A gold-painted oval frame joins the robot's black face window to its white head. It is seen from close up, indoors, and must hide the head's cut edge. 200 a year.

Datum: the flat plane of that edge, z toward the viewer, origin in the middle of the oval. The head is a 3 mm plastic shell; its cut edge lies roughly between ovals of 107 × 60 and 111 × 64 mm half axes. The shell parts level, 3.5 mm below the oval's middle: the frame is bonded to the lower half only, as the upper one must lift off for service. The window is a flat oval of 109 × 59 mm half axes, 3 mm thick, bonded into the frame from the front. Its face should end flush with the frame's. Cameras and a lamp are mounted behind the window and need the space inside half axes of 104 × 54 mm.

It carries only the window unit's weight and an occasional knock.

The frame needs a sharp inner step for the window and a soft outer edge for the eye. Vacuum forming cannot give both, and printed rings would need sanding before paint. Moulded ABS gives both in one shot. The mould is simple: the outside narrows toward the front and the step opens that way too, so it needs no slides.

A solid rim would be 4.4 mm thick beside a ledge of 1.2 mm, and would show sink marks on the front. So the back has a groove, 2.4 mm deep, between ovals of 111.3 × 61.3 and 114.5 × 64.5 mm half axes, which leaves walls of about 2 mm, and 1.5 mm at the rounded shoulder. The head's edge still meets 1.3 mm of flat back at the bottom, and its full width at the sides. There the groove lies outside the head, and shows only from behind. The ring shrinks onto the core at the walls of the seat and the opening, and would drag on it if they stood upright: they have 1° of draft, wider toward the front, which adds 0.06 mm all round at the seat's mouth. The groove's walls have 1° too: it has those ovals at the back and narrows toward its floor.

The back is flat but for the groove, with half axes of 117 × 67 mm outside and 104 × 54 mm inside, so it covers the head's cut edge on both sides.

The window sits on a ledge 1.2 mm thick. With a 0.2 mm glue line and 3 mm of window, its face comes to 4.4 mm, which is the ring's height. The seat is 0.3 mm larger all round than the window at its foot, and 0.36 mm at its mouth.

Outside, the edge draws in by 3.2 mm toward the front in a rounded slope.

The part in build123d (millimetres):

```python
"""Face ring."""

from build123d import *

FACE_RING, FACE = (117, 67), (109, 59)  # half axes
RING_T = 4.4
RING_LEDGE = 1.2
GROOVE, GROOVE_DEPTH = (2.3, 5.5), 2.4  # in the back, against sink marks; its walls lie so far outside the window's oval
DRAFT = 0.0175  # for each mm of height: 1 degree


def oval(half_axes, grow, z):
    return Plane.XY.offset(z) * Ellipse(half_axes[0] + grow, half_axes[1] + grow, mode=Mode.PRIVATE)


def drafted(grow, z, height, way=1):
    """Foot and top of a form round the window's oval; it widens toward the front, or narrows if way is -1."""
    return [oval(FACE, grow, z), oval(FACE, grow + way * DRAFT * height, z + height)]


outside = [oval(FACE_RING, grow, z) for grow, z in ((0, 0), (-0.5, 2.2), (-1.6, 3.6), (-3.2, RING_T))]
seat, opening = drafted(0.3, RING_LEDGE, RING_T), drafted(-5, 0, RING_T)
groove_inside, groove_outside = drafted(GROOVE[0], 0, GROOVE_DEPTH), drafted(GROOVE[1], 0, GROOVE_DEPTH, -1)
with BuildPart() as groove:
    loft(groove_outside)
    loft(groove_inside, mode=Mode.SUBTRACT)
with BuildPart() as ring:
    loft(outside)
    loft(seat, mode=Mode.SUBTRACT)
    loft(opening, mode=Mode.SUBTRACT)
    add(groove.part, mode=Mode.SUBTRACT)

result = ring.part
```
